- Right wall of an outdoor battery cabinet, which also carries the larger door. 300 a year; IP54, driving rain.
- Datum: front outer corner at plinth top. Sizes in mm: inward, back, up.
- Floor and top: 1,325 apart over their outer faces, edges 2 inward; their front faces begin 42 inward. Their gasket lips reach out to 28 inward and end at 46 and 1,264 up, where the wall's lip meets them.
- Back panel: 646 to 648 back, its edge 4 inward.
- Doorway: edge 46 inward, from 50 to 1,260 up. An 18 wide gasket seats 22 ahead of the front face, from 46 to 28 inward.
- Hinges: M5 screws in the front face, 21 inward, at 52, 122, 1,158 and 1,228 up.
- Door: about 23 kg, 0.90 m wide; fully open, it rests on the front corner.
- Earth stud M6: front face, 22 inward, 155 up.
- Inside: M6 studs 235 and 485 back, 98 up; M5 studs 110 and 490 back, 1,233 up.

The wall must keep rain out, seat the gasket and hold a 23 kg door. One 2 mm galvanised sheet does all three with four bends, if a stay keeps the open door off its corner; it is cut by laser, folded, then welded and coated with the shell.

At the doorway the front face turns 22 mm forward and then 18 mm outward. This gives the gasket its seat, and behind it a gutter 20 mm wide, in which water runs down outside the opening.

The same folds stiffen the front face where the hinges pull. The open door draws on its upper hinge with about 23 x 9.81 x 0.45 / 1.106 = 92 N. Three of the four hinge screws lie well within the folded height, and the lowest at its end.

Wind is worse than weight. Fully open, the door bears on the front corner only 13 mm from the hinge pins. A gust of 15 m/s presses on it with about 0.14 kPa x 1.15 m2 = 160 N, and so prises at the hinges with 160 x 0.45 / 0.013 = 5,500 N, which can bend the 2 mm face. So the designers of the door and the top are asked for a folding stay between the door and the head of the doorway, which stops the door at 110 degrees, short of the corner. Hinged to each of them 350 mm from the pins, the stay pulls at 350 x cos 55° = 200 mm from the pins, and bears 160 x 0.45 / 0.2 = 360 N. It needs no hole in this wall. Until it is fitted, the door must not be left open in wind.

Above and below the doorway the face is only 42 mm wide, to meet those of floor and top. The 25 mm rear flange gives the back panel 21 mm of lap.

Hinge nuts are pressed into 6.4 mm holes and studs into 5 and 6 mm holes. They fill them, and the hinge screws close the nuts, so no hole stays open to the weather.

CAD program (OpenSCAD, mm):

```openscad
// Right side. x runs from the cabinet's middle, y back from the front face, z up from the plinth's foot.
// The brief's datum, the front outer corner at the plinth's top, is at (750, 0, 85).

$fn = 96;

WIDTH = 1500;
DEPTH = 650;
HALF = WIDTH / 2;
SHEET = 2;
PLINTH_H = 85;
TOP_Z = 1410;
WALL_X = HALF - SHEET;
OPENING_X = 704;
SILL_Z = 135;
HEAD_Z = 1345;
LIP_OUT = 22;  // the gutter's lip, on which the gaskets seat
LIP_W = 18;
STRUT_Y = 360;
STRUT_Z = 183;
STRUT_STUDS = 250;
HINGE_X = 741;
HINGE_Z = [183, 1289];
HINGE_T = 3;
HINGE_PLAY = 1;
LEAF_H = 66;
HINGE_LUG_Z = [-LEAF_H / 2, LEAF_H / 2 + HINGE_PLAY + HINGE_T];  // the upper faces of the two lugs on the frame
CLINCH_HOLE = 6.4;  // self-clinching nut M5
HINGE_SCREW = [-12, -13];
WALL_EARTH = [728, 240];
ROOF_DUCT = [520, 60, 40];
ROOF_DUCT_AT = [300, 1318];
DUCT_FIX = 70;
eps = 0.01;

function way(a, b) = (b - a) / norm(b - a);
function left(v) = [-v.y, v.x];

// The arc of one bend from way a to way b at point p, on the face that lies d to the left of the path
function bend(p, a, b, t, d) =
    let (
        s = sign(a.x * b.y - a.y * b.x),
        centre = p + (left(a) + left(b)) / (1 + a * b) * (s > 0 ? 2 * t : -t),
        r = s > 0 ? 2 * t - d : t + d,
        start = atan2(-s * a.x, s * a.y),
        turn = s * acos(a * b),
        steps = $fn / 4
    )
    [for (k = [0 : steps]) centre + r * [cos(start + turn * k / steps), sin(start + turn * k / steps)]];

// One face of the sheet, d to the left of the path
function face(path, t, d) =
    let (n = len(path))
    [
        path[0] + d * left(way(path[0], path[1])),
        for (i = [1 : n - 2])
            each bend(path[i], way(path[i - 1], path[i]), way(path[i], path[i + 1]), t, d),
        path[n - 1] + d * left(way(path[n - 2], path[n - 1]))
    ];

// The section of a sheet t thick that lies on the left of path. Its bends have an inside radius of t.
module folded(path, t) {
    other = face(path, t, t);
    polygon(concat(face(path, t, 0), [for (i = [len(other) - 1 : -1 : 0]) other[i]]));
}

module block(x0, x1, y0, y1, z0, z1) {
    translate([x0, y0, z0])
        cube([x1 - x0, y1 - y0, z1 - z0]);
}

// Cutters along "x" or "y". The centres' coordinates are the other two, in that order.
module holes(centres, d, axis, start, end) {
    for (c = centres)
        translate(axis == "x" ? [start - eps, c.x, c.y] : [c.x, start - eps, c.y])
            rotate(axis == "x" ? [0, 90, 0] : [-90, 0, 0])
                cylinder(d = d, h = end - start + 2 * eps);
}

function row(count, pitch, middle = 0) =
    [for (k = [0 : count - 1]) middle + (k - (count - 1) / 2) * pitch];

function grid(us, vs) = [for (u = us, v = vs) [u, v]];

function shifted(points, by) = [for (p = points) p + by];

function hinge_screws() =
    shifted(grid([HINGE_X], [for (z = HINGE_Z, lug = HINGE_LUG_Z) z + lug]), HINGE_SCREW);

module side_wall() {
    lip = OPENING_X + LIP_W;
    root = OPENING_X + 2 * SHEET;
    wall = [[HALF, 0], [HALF, DEPTH], [HALF - 25, DEPTH]];
    gutter = [[lip, SHEET - LIP_OUT], [OPENING_X + SHEET, SHEET - LIP_OUT], [OPENING_X + SHEET, 0]];

    difference() {
        union() {
            translate([0, 0, SILL_Z])
                linear_extrude(HEAD_Z - SILL_Z)
                    folded(concat(gutter, wall), SHEET);
            translate([0, 0, PLINTH_H])
                linear_extrude(TOP_Z - PLINTH_H)
                    folded(concat([[root, 0]], wall), SHEET);
            block(root, lip, -LIP_OUT, SHEET - LIP_OUT, SILL_Z - 2 * SHEET, HEAD_Z + 2 * SHEET);
        }
        holes(hinge_screws(), CLINCH_HOLE, "y", 0, SHEET);
        holes(grid(row(2, STRUT_STUDS, STRUT_Y), [STRUT_Z]), 6, "x", WALL_X, HALF);
    }
}

function duct_fixings(duct) = grid(row(2, duct[0] - 2 * DUCT_FIX), [0]);

difference() {
    side_wall();
    holes(shifted(duct_fixings(ROOF_DUCT), ROOF_DUCT_AT), 5, "x", WALL_X, HALF);
    holes([WALL_EARTH], 6, "y", 0, SHEET);
}
```
